Inside an oil tank, a pump's outlet has to be joined to a fitting in the lid. Please design the pipe.

Datum is the pipe's lower end, where it bottoms in the outlet; there it points along +x. The upper end is at (13.9, −16.5, 118.5) mm and enters the lid's fitting straight upward. Both fittings take 4 mm tube, 12.5 mm deep, with an olive and an M8 × 1 nut that reaches 6.5 mm in and whose head stands 5.5 mm out. Each nut must slide back on straight pipe to clear its thread.

The pump is upright, with its axis at x = −17, y = 0 and a largest radius of 19.5 mm. Pressure reaches 72 bar. A shot of 2.6 cm³ passes in up to 3 s, with oil as thick as 1,000 cSt. Build rate is 1,500 a year.

Olives grip steel tube well, and 4 × 0.7 mm tube bends easily. At 72 bar its hoop stress is 7.2 × 2.6 / 1.4 = 13 MPa, so strength is no concern. Flow matters more: through the 2.6 mm bore, 153 mm of pipe loses about 1 bar with the thickest oil when the shot takes 3 s.

The pipe leaves along x, turns upward 38 mm out, then slopes back to a point 30 mm below its upper end and finishes upright. The sloping leg takes up both sideways offsets at once, so two bends are enough, of about 105° and 18°. Both have a 10 mm radius, so one bending die serves.

Straight ends of about 25 and 28 mm remain. After 12.5 mm in the fitting and 5.5 mm of nut, each leaves about 7 mm or more for the nut to back off. The pipe is zinc plated after bending.

The part in OpenSCAD (millimetres):

```openscad
// Riser tube. The origin is on the pump's axis, with z up;
// the brief's datum, the pipe's lower end, is at [17, 0, -17.5].

$fn = 96;

LID_T = 2;
PUMP_AT = [-25, -12];
CYLINDER_L = 91;
HEAD_T = 4;
RING_T = 4.5;
TUBE_D = 4;
PORT_FACE = 15.5;
SPOOL_Z = -17.5;
OUTLET_ANGLE = 155;
UNION_H = 14;
BODY_Z = -HEAD_T - CYLINDER_L - RING_T;
TUBE_STOP = 12.5;
RISER_WALL = 0.7;
RISER_OUT = 55;
RISER_BEND = 10;
RISER_STRAIGHT = 30;  // both nuts unscrew on straight tube
BULKHEAD_AT = [-46, 16];
BULKHEAD_L = 13;

function unit(v) = v / norm(v);

// v turned by angle a about a unit axis through the origin
function turn(v, axis, a) =
    v * cos(a) + cross(axis, v) * sin(a) + axis * (axis * v) * (1 - cos(a));

function turn_all(points, axis, a) = [for (p = points) turn(p, axis, a)];
function move_all(points, v) = [for (p = points) p + v];

// Corners of the pipe's centre line, from the pump's outlet up to the lid's fitting.
function riser_corners() =
    let (
        run = BULKHEAD_AT - PUMP_AT,
        top = turn([run[0], run[1], 0], [0, 0, 1], -OUTLET_ANGLE)
            + [0, 0, LID_T - BULKHEAD_L + TUBE_STOP - BODY_Z]
    )
    [
        [PORT_FACE + UNION_H - TUBE_STOP, 0, SPOOL_Z],
        [RISER_OUT, 0, SPOOL_Z],
        top - [0, 0, RISER_STRAIGHT],
        top
    ];

corners = riser_corners();
dirs = [for (i = [0:2]) unit(corners[i + 1] - corners[i])];
axes = [for (i = [0:1]) unit(cross(dirs[i], dirs[i + 1]))];
angles = [for (i = [0:1]) acos(dirs[i] * dirs[i + 1])];

// Circle across the x axis
function ring(r) =
    [for (i = [0:$fn - 1]) r * [0, cos(360 * i / $fn), sin(360 * i / $fn)]];

// Sections around bend i, the first one square to the incoming straight
function bend(i, section) =
    let (
        inward = RISER_BEND * cross(axes[i], dirs[i]),
        centre = corners[i + 1] - RISER_BEND * tan(angles[i] / 2) * dirs[i] + inward,
        steps = ceil($fn * angles[i] / 360)
    )
    [for (s = [0:steps])
        move_all(turn_all(move_all(section, -inward), axes[i], angles[i] * s / steps), centre)];

module riser() {
    n = $fn;
    // Each section holds the outer circle, then the bore
    start = concat(ring(TUBE_D / 2), ring(TUBE_D / 2 - RISER_WALL));
    middle = turn_all(start, axes[0], angles[0]);
    end = turn_all(middle, axes[1], angles[1]);

    sections = concat(
        [move_all(start, corners[0])],
        bend(0, start),
        bend(1, middle),
        [move_all(end, corners[3])]
    );
    last = len(sections) - 1;
    e = last * 2 * n;

    outside = [for (j = [0:last - 1], i = [0:n - 1])
        let (a = j * 2 * n, b = a + 2 * n, k = (i + 1) % n)
        [a + i, b + i, b + k, a + k]];
    bore = [for (j = [0:last - 1], i = [0:n - 1])
        let (a = j * 2 * n + n, b = a + 2 * n, k = (i + 1) % n)
        [a + i, a + k, b + k, b + i]];
    start_face = [for (i = [0:n - 1])
        let (k = (i + 1) % n)
        [i, k, n + k, n + i]];
    end_face = [for (i = [0:n - 1])
        let (k = (i + 1) % n)
        [e + i, e + n + i, e + n + k, e + k]];

    polyhedron(
        points = [for (s = sections) each s],
        faces = concat(outside, bore, start_face, end_face),
        convexity = 6
    );
}

riser();
```
